Base of an indoor driverless vehicle's chassis; 40 a year. Datum: centre of the underside, x lengthwise, mm.
- Skins: inner faces y ±338.5; M5 at x −307 and 300, z 18.
- End covers: inner faces x ±530.5, corners R153.5. Bumpers outside them: M6 at y 0 and ±150, z 28; 20 mm lead hole at (530, 110) and (−530, −110), z 28.
- Cross walls are welded on at x ±328, −196 and 52. So are the end covers' screw rims, 12.4 wide, just inside the R153.5 corners, and the wheel arms' pivot lugs, 12.7 thick, at y ±171 and ±272 from x 268 to 326.
- Castors sweep 128 mm circles at (±405, ±252).
- Wheels 180 × 46 at (155, ±313) move 10 up and down; their arms and housings reach in to y ±181, between x 115 and 318. At the bottom of the travel the arms' toes land on this plate at (66, ±221).
- Floor sensors, 30 × 184 at (±465, 0) and 66 × 110 at (−397, 0), need 30 mm free of steel. Carrier screws: M4, ±15 and ±135 from each centre.
- Battery, 17 kg, slides in from the −y side between x −189 and 47: M6 at (−136, −220), (−6, −220).
- Pump, 8 kg: M8 from below at (−292, −45), (−232, −45).

Almost everything in the chassis stands on this plate, and most of the work is leaving holes in the right places. I laser-cut it from 3.42 mm S235 and fold it, which needs no tooling at 40 a year and welds readily to the cross walls.

The castor wells are 134 mm, about 3 mm clear of the sweep, and leave 13 mm of floor outside them at the rounded corners. The sensor windows are 244 mm wide, which gives the 184 mm sensors their 30 mm at each end.

Skins and bumpers need upright faces for their screws. I fold lips 32 mm high at the sides and 46 mm at the ends. The end lips stop at y ±175, before the corners begin to curve, and 4 mm reliefs free each bend. M5 and M6 go into clinch nuts, since the sheet is thin for those threads. The M4 carrier screws get tapped holes with almost five turns.

The part in CadQuery (millimetres):

```python
"""Floor."""

import cadquery as cq

T_SKIN = 1.52
T_FRAME = 3.42
T_ARM = 12.7
CLEAR = {3: 3.4, 4: 4.5, 5: 5.5, 6: 6.6, 8: 9, 10: 11}  # clearance holes; a hole at the screw's own size is tapped
CLINCH = {3: (4.2, 6.3, 1.5), 4: (5.4, 7.9, 2), 5: (6.4, 8.7, 2), 6: (8.7, 11, 4)}  # self-clinching nuts: hole, body, height
NUT_HOLE = {d: nut[0] for d, nut in CLINCH.items()}
SIDES = (-1, 1)  # near side first
HALF_W = 340
NOSE_X = 532
NOSE_R = 155
INNER_W, INNER_NOSE = HALF_W - T_SKIN, NOSE_X - T_SKIN
FLOOR_Z = 26
SIDE_LIPS, SIDE_LIP_H, END_LIP_W, END_LIP_H = ((-345, -218), (270, 345)), 32, 175, 46
SKIN_SCREW_X = (-307, 300)
SKIN_SCREW_Z = 44
BUMPER_Z = 54
BUMPER_SCREW_Y = (-150, 0, 150)
LEAD_Y = 110
LEAD_HOLES = (17, 20)
CASTOR_AT, CASTOR_WELL = (405, 252), 134  # as far out as the screw rims in the cover's corners let a castor swivel
TAPE_X = 465
READER_X = -397
SENSOR_WINDOWS, SENSOR_WINDOW_W = ((-510, -334), (420, 510)), 244  # no steel within 30 of a floor sensor
CARRIER_SCREWS = (30, 270)
AXLE_X = 155
WHEEL_D = 180
REDUCER_Y = 205
HOUSING_FLANGE = (104, 10)
SWING_Y = REDUCER_Y + HOUSING_FLANGE[1] + T_ARM / 2
BOSS_L = 80
SWING_L = 139
PIVOT_X = AXLE_X + SWING_L
BATTERY_X = -71
BATTERY_SCREWS = (65, -220)
PACK_AT = (-262, -45)
PACK_SCREWS = 30


def rounded(length, width, r, at=(0, 0)):
    """A plate of the floor's thickness with rounded corners."""
    return (
        cq.Workplane("XY")
        .box(length, width, T_FRAME, centered=(True, True, False))
        .edges("|Z")
        .fillet(r)
        .translate((at[0], at[1], 0))
    )


def folded(plane, side, reach, height):
    """The section of a lip bent up from the floor, its outer face at the reach; the inside radius is the thickness."""
    t = T_FRAME
    return (
        plane.moveTo(side * (reach - 2 * bend), 0)
        .lineTo(side * (reach - 2 * t), 0)
        .tangentArcPoint((side * reach, 2 * t), relative=False)
        .lineTo(side * reach, height)
        .lineTo(side * (reach - t), height)
        .lineTo(side * (reach - t), 2 * t)
        .tangentArcPoint((side * (reach - 2 * t), t), relative=False)
        .lineTo(side * (reach - 2 * bend), t)
        .close()
    )


def holes(points, d):
    """Cutters for round holes in the flat of the floor."""
    return cq.Workplane("XY").pushPoints(points).circle(d / 2).extrude(T_FRAME)


relief, bend = 4, 2 * T_FRAME + 2
floor = rounded(2 * INNER_NOSE - 1, 2 * INNER_W - 1, NOSE_R - T_SKIN - 0.5)

for side in SIDES:
    for x0, x1 in SIDE_LIPS:
        floor = floor.cut(
            cq.Workplane("XY")
            .center((x0 + x1) / 2, side * (INNER_W - bend + HALF_W) / 2)
            .rect(x1 - x0 + 2 * relief, HALF_W - INNER_W + bend)
            .extrude(T_FRAME)
        )
        lip = folded(cq.Workplane("YZ", origin=(x0, 0, 0)), side, INNER_W, SIDE_LIP_H)
        floor = floor.union(lip.extrude(x1 - x0))
    floor = floor.cut(
        cq.Workplane("XY")
        .center(side * (INNER_NOSE - bend + NOSE_X) / 2, 0)
        .rect(NOSE_X - INNER_NOSE + bend, 2 * (END_LIP_W + relief))
        .extrude(T_FRAME)
    )
    lip = folded(cq.Workplane("XZ"), side, INNER_NOSE, END_LIP_H)
    floor = floor.union(lip.extrude(END_LIP_W, both=True))
    floor = floor.cut(rounded(WHEEL_D + 14, 120, 6, (AXLE_X, side * HALF_W)))  # wheel
    floor = floor.cut(rounded(136, 200, 6, (AXLE_X + 26, side * (SWING_Y - BOSS_L / 2 + 100))))  # bearing housing
    floor = floor.cut(rounded(100, BOSS_L, 6, (PIVOT_X - 24, side * SWING_Y)))  # swing arm and its boss

# holes in the lips
floor = floor.cut(
    cq.Workplane("XZ")
    .pushPoints([(x, SKIN_SCREW_Z - FLOOR_Z) for x in SKIN_SCREW_X])
    .circle(NUT_HOLE[5] / 2)
    .extrude(HALF_W, both=True)
)
floor = floor.cut(
    cq.Workplane("YZ")
    .pushPoints([(y, BUMPER_Z - FLOOR_Z) for y in BUMPER_SCREW_Y])
    .circle(NUT_HOLE[6] / 2)
    .extrude(NOSE_X, both=True)
)
for side in SIDES:
    floor = floor.cut(
        cq.Workplane("YZ")
        .center(side * LEAD_Y, BUMPER_Z - FLOOR_Z)
        .circle(LEAD_HOLES[1] / 2)
        .extrude(side * NOSE_X)
    )

# holes in the flat
floor = floor.cut(holes([(i * CASTOR_AT[0], j * CASTOR_AT[1]) for i in SIDES for j in SIDES], CASTOR_WELL))
for x0, x1 in SENSOR_WINDOWS:
    floor = floor.cut(rounded(x1 - x0, SENSOR_WINDOW_W, 10, ((x0 + x1) / 2, 0)))
for at in (-TAPE_X, TAPE_X, READER_X):
    floor = floor.cut(
        holes([(at + i * CARRIER_SCREWS[0] / 2, j * CARRIER_SCREWS[1] / 2) for i in SIDES for j in SIDES], 4)
    )
floor = floor.cut(holes([(PACK_AT[0] + side * PACK_SCREWS, PACK_AT[1]) for side in SIDES], CLEAR[8]))
floor = floor.cut(holes([(BATTERY_X + side * BATTERY_SCREWS[0], BATTERY_SCREWS[1]) for side in SIDES], NUT_HOLE[6]))

result = floor
```
